Needed: 360 small bearings a year for the joints of a robot's gripping fingers.

- The moving plate is 8 mm thick, of coated aluminium, with a reamed 7 mm hole.
- An M4 screw with a lock nut runs through the joint and clamps two outer plates, each 4 mm thick. The joint must still turn freely when the nut is tight.
- The load across the joint reaches 1.5 kN when the grip motor stalls.
- The plates turn by less than 45°, slowly.
- Grit and rain get in, and nobody will oil it.

If the nut squeezed the moving plate, the finger would bind. So the bearing is also a spacer: 8.4 mm long in an 8 mm plate, it takes the screw's clamping force and leaves 0.2 mm on each side.

It stands still with the screw, and the plate turns on its outside. That diameter is 6.94 mm, which leaves 0.06 mm of play in the 7 mm hole. The bore is 4.1 mm, to slip over the M4 screw, and the wall is 1.4 mm.

At 1.5 kN the pressure is 1,500 N / (7 × 8 mm) = 27 MPa. Phosphor bronze bears that dry at this slow swing. A plastic sleeve would creep under the screw's clamping force.

Turned from bar, it needs no more than its four edges broken by 0.2 mm.

CAD program (CadQuery, mm):

```python
"""Pivot sleeve."""

import cadquery as cq

SLEEVE_D = 7
SLEEVE_L = 8.4


def sleeve(bore, outside, z0, z1, edge=0.3):
    """A ring with its four edges broken."""
    return (
        cq.Workplane("XY", origin=(0, 0, z0))
        .circle(outside / 2)
        .circle(bore / 2)
        .extrude(z1 - z0)
        .faces("|Z")
        .edges()
        .chamfer(edge)
    )


result = sleeve(4.1, SLEEVE_D - 0.06, -SLEEVE_L / 2, SLEEVE_L / 2, 0.2)
```
